Your piece turns the ball of a water valve from outside and must never be blown out by the pressure, 13.8 bar at up to 80 °C. Heights are from the ball's centre.

- Ball: 6 mm slot, floor at 14.5, ball top at 18.3. Open, the slot lies across the pipe.
- Shell: 10 mm bore from 20 to 33, with a 12.2 mm recess below 20. A 0.5 mm ring, 12 mm outside, lies under the face at 20.
- Seals: two O-rings, 8 mm bore and 1.2 mm cord, at 24.5 and 29.
- Lever: underside at 34, 3 mm thick, with a 10.1 mm hole that has two flats 6.15 apart, parallel to the pipe when open.
- Above it: a 2 mm washer and a 3/8-24 UNF nut, 5.4 mm high.

Someone may force the lever with 15 N·m. We build 100,000 a year.

Pressure pushes up with 1.38 × π/4 × 10² = 108 N, so the stem goes in from inside and a 12 mm collar holds it. The collar is 1 mm thick and leaves 0.05 mm of end play under the ring.

C360 brass bar suits a small piece that is turned, threaded and milled. The shaft is 9.95 mm. Grooves 8.1 mm across and 1.6 mm wide squeeze the O-rings 21%. At 15 N·m the shear there is 16 × 15 000 / (π × 8.1³) = 144 MPa; a deeper groove would raise it fast.

The tang is 5.9 mm wide and uses the collar's full 12 mm of length. It reaches 3.6 mm into the slot. Its length stands at right angles to the lever's flats.

Those flats are 6 mm apart and 7.9 mm wide, because the shaft keeps its full diameter through the lever and the thread starts above. They have next to no margin at 15 N·m.

The model, in FreeCAD:

```python
"""Stem. Its origin is the ball's centre."""

import FreeCAD as App
import Part
from FreeCAD import Vector

NECK_TOP = 33
STEM_BORE = 10
RECESS_TOP = 20
SLOT_W, SLOT_FLOOR = 6, 14.5
STEM_D = STEM_BORE - 0.05
STEM_COLLAR_D, STEM_COLLAR_T, THRUST_RING_T, END_PLAY = 12, 1, 0.5, 0.05
STEM_COLLAR_TOP = RECESS_TOP - END_PLAY - THRUST_RING_T
TANG_W, TANG_Z, TANG_TOP = SLOT_W - 0.1, SLOT_FLOOR + 0.2, STEM_COLLAR_TOP - STEM_COLLAR_T
STEM_RING_Z = (24.5, 29)
GROOVE_D, GROOVE_W = 8.1, 1.6
STEM_THREAD_D = 9.525
STEM_TOP, STEM_CHAMFER = 44, 0.7
FLATS_AF = 6
THRUST_T = 1
LEVER_Z = NECK_TOP + THRUST_T
LEVER_T = 3

# half section as (radius, z)
profile = [
    (0, TANG_Z),
    (STEM_COLLAR_D / 2, TANG_Z),
    (STEM_COLLAR_D / 2, STEM_COLLAR_TOP),
    (STEM_D / 2, STEM_COLLAR_TOP),
]

# O-ring grooves
for z in STEM_RING_Z:
    profile += [
        (STEM_D / 2, z - GROOVE_W / 2),
        (GROOVE_D / 2, z - GROOVE_W / 2),
        (GROOVE_D / 2, z + GROOVE_W / 2),
        (STEM_D / 2, z + GROOVE_W / 2),
    ]

profile += [
    (STEM_D / 2, LEVER_Z + LEVER_T),
    (STEM_THREAD_D / 2, LEVER_Z + LEVER_T),
    (STEM_THREAD_D / 2, STEM_TOP - STEM_CHAMFER),
    (STEM_THREAD_D / 2 - STEM_CHAMFER, STEM_TOP),
    (0, STEM_TOP),
    (0, TANG_Z),
]
section = Part.Face(Part.makePolygon([Vector(0, r, z) for r, z in profile]))
stem = section.revolve(Vector(0, 0, 0), Vector(0, 0, 1), 360)

# flats for the lever
for y in (FLATS_AF / 2, -FLATS_AF / 2 - STEM_D):
    flat = Part.makeBox(2 * STEM_D, STEM_D, STEM_TOP - LEVER_Z, Vector(-STEM_D, y, LEVER_Z))
    stem = stem.cut(flat)

# tang for the ball
for x in (TANG_W / 2, -TANG_W / 2 - STEM_D):
    side = Part.makeBox(STEM_D, 2 * STEM_D, TANG_TOP - TANG_Z, Vector(x, -STEM_D, TANG_Z))
    stem = stem.cut(side)

result = stem
Part.show(result)
```
